- Turns a quadcopter rotor's shaft and keeps that shaft from moving endways.
- Heights are from the lower bush's face; the upper bush's face is at 4.1 mm. Both are bronze flanges, 4 mm across.
- Shaft: 1.5 mm, with a knurled seat of 1.56 mm from height 0.4 to 3.7; knurl crests 0.1 mm larger.
- Pinion: nylon, 9 teeth, module 0.3, 20°, shift +0.35, 8.55 mm away, from height 1.75 to 4.35.
- The motor's face lies at height 1.4, partly under the wheel.
- Housing: 16.6 mm bore, ceiling at 6.4 mm.
- Ratio 5.33 to 1; 6 mN·m and 8,000 rpm at most, 0.4 N of lift along the shaft; no grease.
- 800,000 a year.

5.33 × 9 gives 48 teeth, 14.8 mm over the tips, which fits the bore. A shift of −0.35 matches the pinion. Acetal runs dry against nylon and bronze, and the tooth load is only 6/7.2 = 0.83 N.

The hub is 3.8 mm long between bushes 4.1 mm apart, which leaves 0.15 mm of float each way. Its upper end carries the lift. The teeth are 1.8 mm wide and start at height 2.0, 0.6 mm above the motor. The bore is 1.52 mm, 0.04 tight on the seat, and the knurl's crests bite for the torque.

Roundness decides the mould. One gate at the side would fill the rim unevenly, so three pin gates feed the web in a ring. They sit on small pips, which keeps their scars off the hub faces that rub. The web is thinned to 1 mm and has six 2.4 mm holes to save weight.

The part in CadQuery (millimetres):

```python
"""Main gear. Origin under its teeth, 2.0 above the lower bush's face; GEAR_Z and the bushes' faces are counted from 0.6 below that face."""

import math
import cadquery as cq

DRAFT = 1.0
KNURL_GRIP = 0.04  # the bore is so much smaller than the shaft's seat; the crests of the seat's knurls stand 0.1 larger
MODULE = 0.3
GEAR_TEETH = 48
SHIFT = 0.35
BACKLASH = 0.08
DEDENDUM = 1.35
GEAR_Z = 2.6
GEAR_FACE = 1.8
GEAR_HUB_D = 3.6
GEAR_GATE_R = 4.6
GEAR_GATES = (30, 150, 270)
GEAR_SEAT_D = 1.56
LOWER_BUSH, UPPER_BUSH, FLOAT = 0.6, 4.7, 0.15  # the flanges' faces; end float each way


def turned(x, y, angle):
    a = math.radians(angle)
    return x * math.cos(a) - y * math.sin(a), x * math.sin(a) + y * math.cos(a)


def boss(at, d, z0, z1, draft):
    """A round boss or hole that is d across at z0 and narrows toward z1."""
    h = abs(z1 - z0)
    return cq.Workplane(obj=cq.Solid.makeCone(
        d / 2, d / 2 - h * math.tan(math.radians(draft)), h, cq.Vector(*at, z0), cq.Vector(0, 0, math.copysign(1, z1 - z0))
    ))


def gear_outline(teeth, shift):
    """Involute teeth at 20 degrees; the first stands on the x axis."""
    pitch = MODULE * teeth / 2
    base, root, tip = pitch * math.cos(math.radians(20)), pitch + MODULE * (shift - DEDENDUM), pitch + MODULE * (shift + 1)
    thick = MODULE * (math.pi / 2 + 2 * shift * math.tan(math.radians(20))) - BACKLASH / 2

    def involute(r):
        a = math.acos(min(base / r, 1))
        return math.tan(a) - a

    def point(r, side, tooth):
        half = math.degrees(thick / 2 / pitch + involute(pitch) - involute(r))
        return turned(r, 0, 360 * tooth / teeth + side * half)

    middle = (base + tip) / 2
    outline = cq.Workplane("XY").moveTo(*point(base, -1, 0))
    for k in range(teeth):
        outline = (
            outline.threePointArc(point(middle, -1, k), point(tip, -1, k))
            .lineTo(*point(tip, 1, k))
            .threePointArc(point(middle, 1, k), point(base, 1, k))
            .lineTo(*point(root, 1, k))
            .lineTo(*point(root, -1, k + 1))
        )
        if k < teeth - 1:
            outline = outline.lineTo(*point(base, -1, k + 1))
    return outline.close()


def gear_gates():
    """Three pips on the web take the gates, so that no scar lies on a face that runs."""
    return [turned(GEAR_GATE_R, 0, angle) for angle in GEAR_GATES]


foot, top = LOWER_BUSH + FLOAT - GEAR_Z, UPPER_BUSH - FLOAT - GEAR_Z

gear = gear_outline(GEAR_TEETH, -SHIFT).extrude(GEAR_FACE)
for z0, z1 in ((0, 0.4), (GEAR_FACE, GEAR_FACE - 0.4)):
    gear = gear.cut(boss((0, 0), MODULE * GEAR_TEETH - 3, z0, z1, 10))
for end in (foot, top):
    gear = gear.union(boss((0, 0), GEAR_HUB_D, GEAR_FACE / 2, end, DRAFT))
for at in gear_gates():
    gear = gear.union(boss(at, 1.5, GEAR_FACE / 2, top, 3))
gear = gear.cut(cq.Workplane("XY").polarArray(3.8, 0, 360, 6).circle(1.2).extrude(5, both=True))

bore = GEAR_SEAT_D - KNURL_GRIP
result = gear.faces(">Z").workplane(origin=(0, 0, top)).cskHole(bore, bore + 2 * 0.2, 90)
```
